Each of these holds one 55 mm suction cup under a slotted bar and brings vacuum to it; 60 are needed a year. With the cup's axis on the bar's underside as datum, the bar is 40 mm wide and has slots 5.3 mm wide at x = ±10, with lips 1.8 mm thick, for long M5 slot nuts that reach 0.5 mm down between the lips, so the cup can be reset along y by hand. The cup comes on a G1/8 nipple from below, and its 6 mm tube on a G1/8 fitting from the back, at positive x. The next holder may come within 28 mm at negative y and a tube elbow within 18 mm at positive y. The cup can pull with 137 N, or be dragged sideways with 140 N, 42 mm below the bar.

The room is lopsided, so the cup is too: I make the block 43 mm long and reach 27 mm from the cup's axis on one side and 16 mm on the other. Both M5 screws go on the long side, 20 mm from the axis, clear of the nipple.

It is milled from aluminium, 40 mm wide like the bar and 21 mm high. The cup's G1/8 thread opens into an 8.8 mm hole, 15.5 mm deep. A second G1/8 thread in the back face, 12 mm above the underside, meets it through a 5 mm airway. Two straight drillings make the whole air path, with nothing to plug.

On top, two tongues 5 mm wide, 26 mm long and 1.1 mm high run in the bar's slots. They keep the block square when a cup is dragged, and guide it while the screws are loose. The screw heads sink 6.5 mm into the underside.

The part in FreeCAD (millimetres):

```python
"""Side-port block. Its tube enters from behind

Origin in the middle of the block's underside: the cup's axis is at y = 5.5 and the bar's underside at z = 21.
"""

import math
import FreeCAD as App
import Part
from FreeCAD import Vector

LEAD_IN = 0.5                                   # chamfer of bores and outer edges
THREAD_LEAD = 0.3                               # chamfer of tapped mouths
G18, G18_PITCH, G18_CORE = 9.728, 0.907, 8.8    # ISO 228 G1/8
PITCH = {3: 0.5, 4: 0.7, 5: 0.8, 8: 1.25, 10: 1.5, G18: G18_PITCH}
CORE = {3: 2.5, 4: 3.3, 5: 4.2, 8: 6.8, 10: 8.5, G18: G18_CORE}
CLEAR = {3: 3.4, 4: 4.5, 5: 5.5, 8: 9, 10: 11, 16: 16.5}
HEAD_BORE = {5: 9.5, 8: 15, 10: 18}
BAR_W = 40
SLOT_X = 10
BLOCK_L = 43
BLOCK_H = 21
CUP_OFFSET = 5.5                                # from the block's middle, away from its neighbour
BLOCK_SCREW_Y, BLOCK_SEAT = 14.5, 6.5           # both screws at the end toward its neighbour
TONGUE_W, TONGUE_H, TONGUE_L, TONGUE_GAP = 5, 1.1, 26, 5.5  # gap: from the screw
PORT_Z, PORT_THREAD, AIRWAY_D = 12, 7.5, 5
DOWN = Vector(0, 0, -1)
RIGHT = Vector(1, 0, 0)
NEAR = Vector(0, -1, 0)


def core_depth(d, depth):
    return depth + 2 * PITCH[d]


def drilled(part, point, way, d, depth):
    """Drills from a mouth at point that looks along way."""
    return part.cut(Part.makeCylinder(d / 2, depth, point, way * -1))


def tapped(part, point, way, d, depth):
    """Chamfered tapped hole, with the core drilled two pitches further."""
    part = drilled(part, point, way, d, depth)
    part = part.cut(Part.makeCone(d / 2 + THREAD_LEAD, d / 2, THREAD_LEAD, point, way * -1))
    return drilled(part, point, way, CORE[d], core_depth(d, depth))


def counterbored(part, point, way, d, seat, depth):
    part = drilled(part, point, way, HEAD_BORE[d], seat)
    return drilled(part, point, way, CLEAR[d], depth)


def break_rims(part):
    """Chamfers the outlines of the bottom and the top face."""
    rims = [e for e in part.Edges
            if abs(e.CenterOfMass.z) < 0.01 or abs(e.CenterOfMass.z - BLOCK_H) < 0.01]
    return part.makeChamfer(LEAD_IN, rims)


def block_port(side_port):
    """Cup's y, the port's mouth, the way it looks and the airway's length."""
    if side_port:
        return CUP_OFFSET, Vector(BAR_W / 2, CUP_OFFSET, PORT_Z), RIGHT, BAR_W / 2
    return -CUP_OFFSET, Vector(0, -BLOCK_L / 2, PORT_Z), NEAR, BLOCK_L / 2 - CUP_OFFSET


def block_screws(side_port):
    return [(x, -BLOCK_SCREW_Y if side_port else BLOCK_SCREW_Y) for x in (-SLOT_X, SLOT_X)]


def block_tongues(side_port):
    """They run in the bar's slots and keep the block square."""
    return [(x, y - math.copysign(TONGUE_GAP + TONGUE_L / 2, y)) for x, y in block_screws(side_port)]


CUP_PORT_DEPTH = PORT_Z + AIRWAY_D / 2 + 1
side_port = True

cup_y, mouth, way, length = block_port(side_port)
x, y = BAR_W / 2, BLOCK_L / 2
outline = Part.makePolygon([
    Vector(-x + LEAD_IN, -y, 0),
    Vector(x - LEAD_IN, -y, 0),
    Vector(x, -y + LEAD_IN, 0),
    Vector(x, y - LEAD_IN, 0),
    Vector(x - LEAD_IN, y, 0),
    Vector(-x + LEAD_IN, y, 0),
    Vector(-x, y - LEAD_IN, 0),
    Vector(-x, -y + LEAD_IN, 0),
    Vector(-x + LEAD_IN, -y, 0),
])
block = Part.Face(outline).extrude(Vector(0, 0, BLOCK_H))
block = break_rims(block)
for x, y in block_tongues(side_port):
    corner = Vector(x - TONGUE_W / 2, y - TONGUE_L / 2, BLOCK_H)
    block = block.fuse(Part.makeBox(TONGUE_W, TONGUE_L, TONGUE_H, corner))
block = block.removeSplitter()

for x, y in block_screws(side_port):
    block = counterbored(block, Vector(x, y, 0), DOWN, 5, BLOCK_SEAT, BLOCK_H)
cup = Vector(0, cup_y, 0)
block = tapped(block, cup, DOWN, G18, PORT_THREAD)
block = drilled(block, cup, DOWN, G18_CORE, CUP_PORT_DEPTH)
block = tapped(block, mouth, way, G18, PORT_THREAD)
block = drilled(block, mouth, way, AIRWAY_D, length)

result = block.removeSplitter()
Part.show(result)
```
